The scrapers of a chip conveyor hang between two endless chains. A lug at each end of a scraper ties it to one chain link.

Heights are from the line through the link's two pins, "up" being toward the inside of the loop:

- Chain: two hollow pins, 63 mm apart, with M8 bolts through them. The pins end 5 mm outboard of the scraper's end.
- Scraper: an angle of 5 mm wear steel. Its blade reaches from 27 mm below to 23 mm above the line, 7 to 12 mm behind the link's middle. Its flange runs forward from the blade's top to 33 mm ahead of the middle.
- The trough's floor is 28 mm below the line.
- At the tail the pins run round on a radius of 62.5 mm. A hub with its grease nipple reaches 28 mm from that axis.
- In a jam one lug may take the whole 6.35 kN, at the blade's lower edge.
- Chips and coolant all round. 2,640 a year.

At 2,640 a year a flat laser-cut blank is enough, tumbled to take off its burrs. S355 can be welded to the wear steel. The plate is 5 mm thick and so just fills the gap between scraper and pins.

Two 8.5 mm holes, 63 mm apart, take the M8 bolts. Both are needed, as a jam at the blade's edge also tries to tip the scraper: 6.35 kN x 27 / 63 = 2.7 kN up on one bolt and down on the other. With half the pull, 3.2 kN, each hole takes 4.2 kN. On 8 x 5 mm that is 105 MPa.

The lug is 94 x 44 mm with 8 mm corners. It backs the ends of both blade and flange, so the weld can run along the two. Its top is flush with the flange, 23 mm above the pins. At the tail that leaves √(62.5² - 31.5²) - 23 - 28 = 3.0 mm to the nipple. Its lower edge stays 7 mm off the floor, so only the blade scrapes.

CAD program (OpenSCAD, mm):

```openscad
// Scraper lug.

$fn = 96;

SIDES = [-1, 1];
PITCH = 63;
SCRAPER_LEG = 50;
SCRAPER_REACH = 27;
LUG_L = 94;
LUG_H = 44;
LUG_T = 5;
LUG_R = 8;
PIN_D = 8.5;

PIN_YS = [for (s = SIDES) [s * PITCH / 2, 0]];

// Round holes, to be cut from a profile.
module holes(points, d) {
    for (p = points)
        translate(p) circle(d = d);
}

module rounded_rectangle(l, h, r) {
    offset(r = r) square([l - 2 * r, h - 2 * r], center = true);
}

module lug() {
    rotate([90, 0, 90])
        linear_extrude(height = LUG_T, center = true)
            difference() {
                translate([0, SCRAPER_LEG - SCRAPER_REACH - LUG_H / 2])
                    rounded_rectangle(LUG_L, LUG_H, LUG_R);
                holes(PIN_YS, PIN_D);
            }
}

lug();
```
